A spraying drone lands on two skids, often on stubble and with a full tank. This is the bar of one skid; 6,000 a year.

Distances are from the bar's middle.
- Two moulded tees join it to the legs, centred at 63 mm to either side. Each has a round bore for an 18 mm bar and is 40 mm long. An M3 bolt crosses its middle, square to the leg and so 21.5° from level.
- A foam sleeve is pushed over each end. It takes 167 mm of the bar and adds 5 mm beyond its end. Only the sleeves touch the ground.
- Ground contact must reach at least 230 mm to either side.
- In a hard landing each end takes 254 N, possibly all at the sleeve's tip. If one end lands first, it takes 508 N.
- Wet soil, fertiliser and pesticide.

The tees fix the outside at 18 mm, so the choice is wall and alloy. A 1.5 mm wall gives a section modulus of 296 mm³. With 254 N at the sleeve's tip, 174 mm beyond the end of the tee, the moment is 44 N m and the stress 149 MPa. That is a little over half the yield of 6061-T6. With 508 N there it is near 300 MPa, so a landing on one tip would bend such a bar. The wall is therefore 2.5 mm. The section modulus is then 417 mm³, and the stress 106 MPa under 254 N and 212 MPa under 508 N, about three quarters of the yield; each bar weighs 60 g more for it.

The bar is 504 mm long. That seats both sleeves fully and leaves 2 mm between each sleeve and its tee, and contact reaches about 252 mm to either side, where the sleeves' rounded ends begin.

Two 3.2 mm holes pass straight through for the bolts. Since the bolts lie only 21.5° from level, the holes stay within 5 mm of the bar's neutral line, and the tees surround them. The bar is sawn from stock tube, drilled in a jig and anodised.

CAD program (build123d, mm):

```python
"""Skid. The bar runs along z from one end, so its middle is at z = 252; the bolts' holes run along x."""

from build123d import *

PITCH = {3: 0.5, 4: 0.7, 5: 0.8, 8: 1.25}
SKID_LENGTH = 504
LEG_D = 18
SKID_WALL = 2.5  # with 1.5, a landing on one tip would bend the bar
LEG_Y = 63
CROSS_HOLE = 3.2


def hole(at, along, d, depth, **finish):
    """A drilled hole. With tap=, d is the thread's size."""
    return dict(at=Vector(at), along=Vector(along).normalized(), d=d, depth=depth, **finish)


def cut(*tools):
    add(list(tools), mode=Mode.SUBTRACT)


def drill(holes):
    def bit(h, d, depth):
        return Solid.make_cylinder(d / 2, depth + 1, Plane(h["at"] - h["along"], z_dir=h["along"]))
    if holes:
        cut(*(bit(h, h["d"], h.get("tap_depth", h["depth"])) for h in holes))
    if blind := [bit(h, h["d"] - PITCH[h["d"]], h["depth"]) for h in holes if "tap_depth" in h]:
        cut(*blind)


SKID_HOLES = [hole((-LEG_D / 2, 0, SKID_LENGTH / 2 + y), (1, 0, 0), CROSS_HOLE, LEG_D + 2) for y in (-LEG_Y, LEG_Y)]
d = LEG_D
wall = SKID_WALL
length = SKID_LENGTH
holes = SKID_HOLES

with BuildPart() as part:
    with BuildSketch():
        Circle(d / 2)
        Circle(d / 2 - wall, mode=Mode.SUBTRACT)
    extrude(amount=length)
    drill(holes)

result = part.part
```
